A multicopter's two folding blades need a carrier that drives them and lets each swing by hand about 90 degrees either way; 800 are needed a year. On the rotor axis, a 15 mm shaft head stands 3 mm above a 32 mm motor boss with four M3 threads on a 23 mm circle, the space under the carrier outside that boss is 7 mm high, and a 2 mm plate of the carrier's own outline closes it from above. The blades pivot 32 mm either side of the axis on M5 bolts with sleeves 8.99 mm long; their roots are 8 mm thick with a 17 mm radius and lie between washers of 0.5 mm, and at full speed each blade pulls outward with 1,900 N and lifts with 70 N about 235 mm beyond its pivot.

The blades' pull and lift both end in thin metal round the pivots, so the hub is milled from 7075-T6.

Its floor is 2.8 mm thick. Lift gives 70 N x 0.235 m = 16.5 N m, which floor and plate share as a couple 11.4 mm apart, about 1.45 kN. With half the pull, the floor carries 2.4 kN over 47 mm² beside the bolt hole: 51 MPa, not counting the floor's own bending.

The seats are 9.0 mm high, so blade and washers just fill them while the bolt clamps floor and plate solid on the sleeve.

Between the seats stands a block 29.2 mm long. It clears the round blade roots by 0.4 mm and stops a blade's flank when it is folded either way. It also takes the four M3 screws and, in a 15 mm bore, centres on the shaft's head.

The outline is a lozenge, 36 mm wide at the middle and 22 mm at the pivots, with metal only where the load runs.

The model, in FreeCAD:

```python
"""Propeller hub."""

import math
import FreeCAD as App
import Part
from FreeCAD import Vector

CLEAR = {3: 3.4, 4: 4.5, 5: 5.5}  # clearance holes
UP = Vector(0, 0, 1)
DOWN = Vector(0, 0, -1)
BOTH = (1, -1)


def sin(angle):
    return math.sin(math.radians(angle))


def cos(angle):
    return math.cos(math.radians(angle))


def polar(radius, angle):
    return radius * cos(angle), radius * sin(angle)


SHAFT_HEAD_D = 15
HUB_PCD = 23
HUB_W = 36
HUB_END_R = 11
HUB_FLOOR = 2.8
PIVOT_R = 32
BLADE_ROOT_R = 17
BLADE_ROOT_T = 8
WASHER_T = 0.5
HUB_BLOCK = PIVOT_R - BLADE_ROOT_R - 0.4
HUB_H = HUB_FLOOR + BLADE_ROOT_T + 2 * WASHER_T


def rod(at, along, d, length):
    return Part.makeCylinder(d / 2, length, Vector(*at), along)


def bolt_circle(diameter, first=45):
    return [polar(diameter / 2, first + 90 * k) for k in range(4)]


def hub_plan():
    """A lozenge round the centre and both pivots."""
    touch = math.degrees(math.acos((HUB_W / 2 - HUB_END_R) / PIVOT_R))
    (x0, y0), (x1, y1) = polar(HUB_W / 2, touch), polar(HUB_END_R, touch)
    edges = []
    for s in BOTH:
        a = Vector(-s * x0, s * y0, 0)
        b = Vector(s * x0, s * y0, 0)
        c = Vector(s * (PIVOT_R + x1), s * y1, 0)
        d = Vector(s * (PIVOT_R + x1), -s * y1, 0)
        e = Vector(s * x0, -s * y0, 0)
        edges += [
            Part.Arc(a, Vector(0, s * HUB_W / 2, 0), b).toShape(),
            Part.LineSegment(b, c).toShape(),
            Part.Arc(c, Vector(s * (PIVOT_R + HUB_END_R), 0, 0), d).toShape(),
            Part.LineSegment(d, e).toShape(),
        ]
    return Part.Face(Part.Wire(edges))


HUB_HOLES = [rod((x, y, HUB_H), DOWN, CLEAR[3], HUB_H + 0.5) for x, y in bolt_circle(HUB_PCD)]
HUB_PIVOT_HOLES = [rod((x * PIVOT_R, 0, HUB_FLOOR), DOWN, 5.2, HUB_FLOOR + 0.5) for x in BOTH]

hub = hub_plan().extrude(UP * HUB_H)
for x in BOTH:  # a seat for each blade
    corner = Vector(x * (HUB_BLOCK + 15) - 15, -HUB_W, HUB_FLOOR)
    hub = hub.cut(Part.makeBox(30, 2 * HUB_W, HUB_H, corner))
hub = hub.cut(rod((0, 0, 0), UP, SHAFT_HEAD_D, HUB_H))
for hole in HUB_HOLES + HUB_PIVOT_HOLES:
    hub = hub.cut(hole)

result = hub
Part.show(result)
```
